We need the soft outside of a walking toy robot. It is the eraser itself, and it is pushed down over a finished motor.

Heights are from the floor; other distances are from the robot's middle.
- Motor case: 11 wide, 22 deep, corners of 4 radius as seen from the side, from 10.4 to 34.4 high. Straps 4.5 wide stand 1.05 proud: front and back at 17.0 high, and on top.
- Legs move beside the case, out to 10.3 each side, from 10.2 ahead to 6.5 behind, up to 33.9 high. Feet rise to 9.
- A 2 mm winding shaft leaves the right side at 22.6 high. Its knob's collar, 4.5 across, starts 21.9 out.
- A pivot's end turns in the case's right face, 7.7 behind and 20.3 high. Nothing may rub on it.

Rubbing out presses the head with 10 N. It must look like a tin robot, stay under 70 high, and meet toy limits on phthalates. 300,000 a year.

The whole outside must erase, grip the motor and stretch over it, so it is one TPE injection moulding. Front and back halves form the relief, and a core from below forms the pocket.

The pocket is 21.8 mm deep at its mouth for a 22 mm case, and draft tightens it to about 0.6 mm of squeeze at 30.4 high, where the case's top corners begin to round off. Two recesses close under the front and back straps, with lead-ins so the rubber rides over them.

The legs get a room 27 mm wide, which leaves 4.5 mm side walls at the base. The shaft slides up a 1.5 mm slit, which stretches, into a 3.4 mm passage where it turns free. A groove keeps the rubber off the pivot.

The head is hollow up to 53 mm. That saves rubber and still leaves 4.6 mm under the crown to rub with. Eyes, mouth, grille and buttons all face forward, so they need no slides.

The part in build123d (millimetres):

```python
"""Body."""

from math import acos, atan2, cos, degrees, radians, sin, tan
from build123d import *

def polar(radius, angle, centre=(0, 0)):
    return Vector(centre) + Vector(radius * cos(radians(angle)), radius * sin(radians(angle)))


def lean(length, angle):
    return length * tan(radians(angle))


UP = (Align.CENTER, Align.CENTER, Align.MIN)
DRAFT = 1.5
FINE_DRAFT = 0.6
BELLY_Z, SHOULDER_Z, CROWN_Z, TOP_Z = 11.3, 41.9, 57.6, 59.7
BELLY_W, SHOULDER_W, HEAD_W = 36, 38.8, 29.8
TORSO_D, HEAD_D = 28, 23
TORSO_R, SHOULDER_R, BELLY_R, CROWN_R, FACE_R = 6.5, 3.8, 1.8, 6.5, 3.5
CAP_D, CAP_R, PIP_D, PIP_H = 13.6, 1, 1.6, 0.2
EAR_D, EAR_X, EAR_Z, EAR_R = 6.6, 16, 47.3, 1.2
EYE_D, EYE_DEPTH, EYE_R, EYE_PITCH, EYE_Z, PUPIL_D, PUPIL_H = 6.2, 0.8, 0.3, 12.3, 48.7, 3.3, 1.3
MOUTH_W, MOUTH_TOP, MOUTH_DEPTH, TOOTH_DEPTH, MOUTH_TEETH = 15, 43.9, 1.1, 0.5, 3
DIAL_Z, RING_D, RING_BORE, RING_PITCH, RING_H, RING_DEPTH = 34.9, 5, 2, 13.6, 1, 1.8
BUTTON_D, BUTTON_PITCH = 2.8, 3.7
GRILLE_Z, SLOTS, SLOT_W, SLOT_H, SLOT_PITCH, SLOT_DEPTH = 25.8, 5, 2.3, 10.8, 4.35, 0.6
FRAME_W, FRAME_H, FRAME_PROUD = 4.5, 12.8, 0.4
BAR_Z, BAR_L, BAR_D, BEAD_D, BEAD_W, BEAD_PITCH = 16.9, 15.2, 2.8, 3.5, 1.7, 3.25
ARM_X, ARM_Z, ARM_D, ARM_R, BOSS_X, BOSS_D, BOSS_R = 20.9, 30.9, 13.8, 1.3, 22.1, 9.4, 1.8
HAND_X, HAND_Z, WRIST_Z, HAND_R = 21.5, 14, 20.9, 0.7
WRIST_W, HAND_W = 6, 8
GRIP, ROOM_W, ROOM_BACK = 0.2, 27, 7.4  # squeeze on the case at the mouth; room for the legs
LOFT_D, LOFT_Z, SKULL_W, SKULL_D, SKULL_Z = 11.5, 37, 17, 11, 53  # coring of shoulders and head
RECESS_W, RECESS_PLAY = 10, 0.2  # recesses that catch the case's straps
PASSAGE_D, SLIT_W = 3.4, 1.5  # way in for the winding shaft
PIVOT_ROOM = 2.6  # groove for the end of the fork's pivot
WIND_Z = 22.6
CASE_W = 11
CASE_D = 22
CASE_H = 24
CASE_DROP = 0.2
SIDE = CASE_W / 2
LUG_W = 2
STRAP_T = 1.05
STRAP_BAR = 1.1
SNAP_DROP = 5.4
SNAP_PLAY = 0.15
STRAP_W = LUG_W + 2 * (SNAP_PLAY + STRAP_BAR)
MODULE = 0.3
DRIVE_TEETH, CAM_PINION, CAM_TEETH, MIDDLE_PINION, MIDDLE_TEETH, ESCAPE_PINION = 41, 10, 30, 8, 24, 8
MESH_IN = 0.05  # the motor's gears stand this much closer than their pitch circles; their sizes serve here only to place the fork's pivot
TO_CAM, TO_MIDDLE, TO_ESCAPE, TO_FORK, FORK_REACH = 232, 348, 20, 53, 4
WIND_AT = Vector(0, 0)
CAM_AT = polar(MODULE * (DRIVE_TEETH + CAM_PINION) / 2 - MESH_IN, TO_CAM, WIND_AT)
MIDDLE_AT = polar(MODULE * (CAM_TEETH + MIDDLE_PINION) / 2 - MESH_IN, TO_MIDDLE, CAM_AT)
ESCAPE_AT = polar(MODULE * (MIDDLE_TEETH + ESCAPE_PINION) / 2 - MESH_IN, TO_ESCAPE, MIDDLE_AT)
FORK_AT = polar(FORK_REACH, TO_FORK, ESCAPE_AT)


def side_plane(x, z):
    """A plane on the robot's left side that falls away toward the front by the mould's draft."""
    return Plane((x, 0, z), x_dir=polar(1, 90 - DRAFT), z_dir=polar(1, -DRAFT))


def side_relief():
    """The front half of the left ear, arm, shoulder boss and hand."""
    root = 4.5
    with BuildPart() as relief:
        # Arm: a round shoulder that narrows to the wrist
        with BuildSketch(side_plane(ARM_X, ARM_Z)):
            wrist = Vector(WRIST_W / 2, HAND_Z + 3 - ARM_Z)
            touch = degrees(acos(ARM_D / 2 / wrist.length) + atan2(wrist.Y, wrist.X))
            Circle(ARM_D / 2)
            Polygon(polar(ARM_D / 2, 180 - touch), (-wrist.X, wrist.Y), wrist, polar(ARM_D / 2, touch), align=None)
        extrude(amount=-root)
        fillet(relief.faces().sort_by(Axis.X)[-1].edges().sort_by(Axis.Z)[1:], ARM_R)
        # Shoulder boss and ear
        for x, z, d, radius in ((BOSS_X, ARM_Z, BOSS_D, BOSS_R), (EAR_X, EAR_Z, EAR_D, EAR_R)):
            with BuildPart() as disc:
                with BuildSketch(side_plane(x, z)):
                    Circle(d / 2)
                extrude(amount=-root)
                fillet(disc.faces().sort_by(Axis.X)[-1].edges(), radius)
        # Hand
        with BuildPart() as hand:
            with BuildSketch(Plane.XZ):
                with Locations((HAND_X - root / 2, (HAND_Z + WRIST_Z) / 2)):
                    RectangleRounded(root, WRIST_Z - HAND_Z, HAND_R + 0.2)
            extrude(amount=HAND_W / 2, taper=DRAFT)
            fillet(hand.faces().sort_by(Axis.Y)[0].edges(), HAND_R)
        split(bisect_by=Plane.XZ)
    return relief.part


def body_room():
    """The pocket that grips the motor, with the room for the legs and the coring above it."""
    ceiling = WIND_Z - CASE_DROP + CASE_H / 2
    back = (CASE_D - GRIP) / 2
    with BuildPart() as room:
        for w, end, radius in ((CASE_W, back, 0.5), (ROOM_W, ROOM_BACK, 1.5)):
            with BuildSketch(Plane.XY.offset(BELLY_Z)):
                with Locations((0, (end - back) / 2)):
                    RectangleRounded(w, end + back, radius)
            extrude(amount=ceiling - BELLY_Z, taper=FINE_DRAFT)
        for w, d, start, end in ((ROOM_W - 1, LOFT_D, ceiling, LOFT_Z), (SKULL_W, SKULL_D, LOFT_Z, SKULL_Z)):
            with BuildSketch(Plane.XY.offset(start)):
                RectangleRounded(w, d, 2)
            extrude(amount=end - start, taper=DRAFT)
        fillet(room.faces().sort_by(Axis.Z)[-1].edges(), 1.4)
        # A groove keeps the rubber off the end of the fork's pivot
        groove = WIND_Z + FORK_AT.Y + PIVOT_ROOM / 2 - BELLY_Z
        with Locations((-SIDE, FORK_AT.X, BELLY_Z)):
            Cone(PIVOT_ROOM / 2 + lean(groove, FINE_DRAFT), PIVOT_ROOM / 2, groove, align=UP)
        # The rubber rides over the front and back straps on a lead-in, and closes under them
        inner, deep, ramp = back - STRAP_T, CASE_D / 2 + STRAP_T + RECESS_PLAY / 2, 2 * STRAP_T
        low, high = (WIND_Z - CASE_DROP - SNAP_DROP + way * (STRAP_W / 2 + RECESS_PLAY) for way in (-1, 1))
        with BuildSketch(Plane.YZ):
            Polygon((inner, BELLY_Z), (back + STRAP_T, BELLY_Z), (inner, BELLY_Z + ramp), align=None)
            Polygon((inner, low - RECESS_PLAY), (deep, low), (deep, high), (inner, high + ramp), align=None)
            mirror(about=Plane.YZ)
        extrude(amount=RECESS_W / 2, both=True)
    return room.part


chest, face = Plane.XZ.offset(TORSO_D / 2), Plane.XZ.offset(HEAD_D / 2)
with BuildPart() as body:
    # Torso, front half
    with BuildSketch(Plane.XZ):
        Polygon((-BELLY_W / 2, BELLY_Z), (BELLY_W / 2, BELLY_Z), (SHOULDER_W / 2, SHOULDER_Z), (-SHOULDER_W / 2, SHOULDER_Z), align=None)
    extrude(amount=TORSO_D / 2, taper=FINE_DRAFT)
    fillet(body.faces().sort_by(Axis.Y)[0].edges().sort_by(Axis.Z)[1:3], TORSO_R)
    for end, radius in ((-1, SHOULDER_R), (0, BELLY_R)):
        fillet([e for e in body.faces().sort_by(Axis.Z)[end].edges() if e.center().Y < -1], radius)
    # Head, front half
    with BuildPart() as head:
        with BuildSketch(Plane.XZ):
            with Locations((0, SHOULDER_Z - SHOULDER_R)):
                outline = Rectangle(HEAD_W, CROWN_Z - SHOULDER_Z + SHOULDER_R, align=(Align.CENTER, Align.MIN))
            fillet(outline.vertices().group_by(Axis.Y)[-1], CROWN_R)
        extrude(amount=HEAD_D / 2, taper=DRAFT)
        fillet(head.faces().sort_by(Axis.Y)[0].edges().sort_by(Axis.Z)[1:], FACE_R)
    # Ears and arms, then the back
    relief = side_relief()
    add([relief, relief.mirror(Plane.YZ)])
    mirror(about=Plane.XZ)
    # Cap with its gate pip
    with BuildSketch(Plane.XZ) as cap:
        Polygon((0, CROWN_Z - 1), (CAP_D / 2, CROWN_Z - 1), (CAP_D / 2, TOP_Z - 0.4), (0, TOP_Z - PIP_H), align=None)
        fillet(cap.vertices().group_by(Axis.X)[-1].sort_by(Axis.Y)[-1], CAP_R)
    revolve(axis=Axis.Z)
    with Locations((0, 0, TOP_Z - 2 * PIP_H)):
        Cone(PIP_D / 2 + PIP_H, PIP_D / 2 - PIP_H, 2 * PIP_H, align=UP)
    # Eyes
    with BuildSketch(face):
        with Locations((-EYE_PITCH / 2, EYE_Z), (EYE_PITCH / 2, EYE_Z)):
            Circle(EYE_D / 2)
    extrude(amount=-EYE_DEPTH, taper=8, mode=Mode.SUBTRACT)
    fillet(body.edges(Select.LAST).group_by(Axis.Y)[0], EYE_R)
    pupil_r = (PUPIL_D**2 / 4 + PUPIL_H**2) / (2 * PUPIL_H)
    with Locations(face.offset(PUPIL_H - EYE_DEPTH - pupil_r)):
        with Locations((-EYE_PITCH / 2, EYE_Z), (EYE_PITCH / 2, EYE_Z)):
            Sphere(pupil_r, rotation=(90, 0, -90))
    # Mouth: the gaps lie deeper than the teeth between them
    cell = MOUTH_W / (2 * MOUTH_TEETH + 1)
    mouth = face.shift_origin((0, -HEAD_D / 2, (MOUTH_TOP + SHOULDER_Z) / 2 - 0.1))
    with BuildSketch(mouth):
        Rectangle(MOUTH_W, MOUTH_TOP - SHOULDER_Z + 0.2)
    extrude(amount=-TOOTH_DEPTH, mode=Mode.SUBTRACT)
    with BuildSketch(mouth):
        with GridLocations(2 * cell, 0, MOUTH_TEETH + 1, 1):
            Rectangle(cell, MOUTH_TOP - SHOULDER_Z + 0.2)
    extrude(amount=-MOUTH_DEPTH, mode=Mode.SUBTRACT)
    # Chest rings and buttons
    dials = chest.shift_origin((0, -TORSO_D / 2, DIAL_Z))
    for d, pitch, radius in ((RING_D, RING_PITCH, 0.4), (BUTTON_D, BUTTON_PITCH, 0.95)):
        with BuildPart() as studs:
            with BuildSketch(dials):
                with GridLocations(pitch, 0, 2, 1):
                    Circle(d / 2)
            extrude(amount=RING_H)
            fillet(studs.edges().group_by(Axis.Y)[0], radius)
    with BuildSketch(dials.offset(RING_H)):
        with GridLocations(RING_PITCH, 0, 2, 1):
            Circle(RING_BORE / 2)
    extrude(amount=-RING_DEPTH, taper=DRAFT, mode=Mode.SUBTRACT)
    # Grille: each blind slot lies in a raised frame
    grille = chest.shift_origin((0, -TORSO_D / 2, GRILLE_Z))
    with BuildPart(mode=Mode.PRIVATE) as frame:
        with BuildSketch():
            RectangleRounded(FRAME_W, FRAME_H, 1.2)
        extrude(amount=FRAME_PROUD)
        fillet(frame.edges().group_by(Axis.Z)[-1], FRAME_PROUD - 0.03)
    with Locations(grille):
        with GridLocations(SLOT_PITCH, 0, SLOTS, 1):
            add(frame.part)
    with BuildSketch(grille.offset(FRAME_PROUD)):
        with GridLocations(SLOT_PITCH, 0, SLOTS, 1):
            RectangleRounded(SLOT_W + 0.1, SLOT_H + 0.1, 0.45)
    extrude(amount=-FRAME_PROUD - SLOT_DEPTH, taper=5, mode=Mode.SUBTRACT)
    # Ribbed bar with ball ends
    with BuildSketch(Plane((0, -TORSO_D / 2 + 0.1, BAR_Z), x_dir=(1, 0, 0), z_dir=(0, 0, 1))):
        Rectangle(4 * BEAD_PITCH, BAR_D)
        with GridLocations(BEAD_PITCH, 0, 3, 1):
            SlotOverall(BEAD_D, BEAD_W, rotation=90)
        with GridLocations(4 * BEAD_PITCH, 0, 2, 1):
            Ellipse(BAR_L / 2 - 2 * BEAD_PITCH, BEAD_D / 2)
        split(bisect_by=Plane.XZ, keep=Keep.BOTTOM)
    revolve(axis=Axis((0, -TORSO_D / 2 + 0.1, BAR_Z), (1, 0, 0)))
    # Pocket, and the slit by which the winding shaft reaches its passage
    add(body_room(), mode=Mode.SUBTRACT)
    with BuildSketch(Plane.YZ):
        with Locations((0, WIND_Z)):
            Circle(PASSAGE_D / 2)
            Rectangle(SLIT_W, WIND_Z, align=(Align.CENTER, Align.MAX))
    extrude(amount=-BOSS_X - 1, mode=Mode.SUBTRACT)

result = body.part
```
